Pumps are shipped with a bare tapered shaft end, which needs a cover until the customer fits a gear. Measured from the pump's mounting face, the 1:8 taper runs from 17.95 mm across at 4 mm to 15.14 mm at 26.5 mm, where a shoulder steps down to an M12 thread. A key 4 mm wide stands up to 9.7 mm from the axis at 16 mm, its top sloping with the taper, and the shaft sits in a 28 mm pocket that opens at 6.4 mm. The shaft's own nut and a 21 mm spring washer are there to hold the cover, which must come off by hand without marking the taper; 3,000 a year.

The cover has to take knocks and leave the steel unmarked, so it is HDPE, injection moulded over a tapered core pin.

It is 23 mm long and reaches from 28 mm back to 5 mm, just inside the pocket, so almost the whole taper is covered. The bore follows the shaft's taper with 0.15 mm of room all round. It can't wedge on, and the same taper frees it from the core.

A 1.5 mm lip at the narrow end rests on the shaft's shoulder, where nut and washer hold it. Its 12.5 mm hole passes the thread. An inside keyway, 4.3 mm wide widening to 4.9 mm, clears the key and draws off the core.

Outside it grows from 21.5 to 23.1 mm with 2° of draft. Walls are 2.5 to 3 mm, but only 1 mm over the wide end of the keyway and about 0.7 mm at its corners, the weakest place.

The part in CadQuery (millimetres):

```python
"""Sleeve. Covers taper and key until the pump is fitted. It clears the taper; the nut holds its lip on the shaft's shoulder.

z = 0 is the lip's outer face, 28 mm in front of the mounting face; the sleeve runs from there toward the pump, along -z.
"""

from math import radians, tan
import cadquery as cq

BUSH_BORE = 18
JOURNAL_D = BUSH_BORE - 0.05
TAPER, TAPER_FROM, TAPER_TO = 1 / 8, 4, 26.5  # the shaft's 1:8 taper; its two ends are measured from the mounting face
TAPER_D = JOURNAL_D - (TAPER_TO - TAPER_FROM) * TAPER
KEY_W = 4
KEY_AT = 16
KEY_TOP = 9.7
SLEEVE_D, SLEEVE_L, SLEEVE_AT, SLEEVE_DRAFT = 21.5, 23, 28, 2
SLEEVE_PLAY, LIP_BORE = 0.3, 12.5

lip, mouth = SLEEVE_AT - TAPER_TO, (TAPER_D + SLEEVE_PLAY) / 2
body = (
    cq.Workplane("XZ")
    .polyline([
        (LIP_BORE / 2, 0),
        (SLEEVE_D / 2, 0),
        (SLEEVE_D / 2 + SLEEVE_L * tan(radians(SLEEVE_DRAFT)), -SLEEVE_L),
        (mouth + (SLEEVE_L - lip) * TAPER / 2, -SLEEVE_L),
        (mouth, -lip),
        (LIP_BORE / 2, -lip),
    ])
    .close()
    .revolve(360, (0, 0), (0, 1))
)

roof_lip, roof_end = (
    KEY_TOP + SLEEVE_PLAY / 2 + (depth + KEY_AT - SLEEVE_AT) * TAPER / 2
    for depth in (lip, SLEEVE_L)
)
keyway = (
    cq.Workplane("XY", origin=(0, 0, -lip))
    .rect(roof_lip, KEY_W + SLEEVE_PLAY, centered=(False, True))
    .workplane(offset=lip - SLEEVE_L)
    .rect(roof_end, KEY_W + 3 * SLEEVE_PLAY, centered=(False, True))
    .loft()
)

result = body.cut(keyway)
```
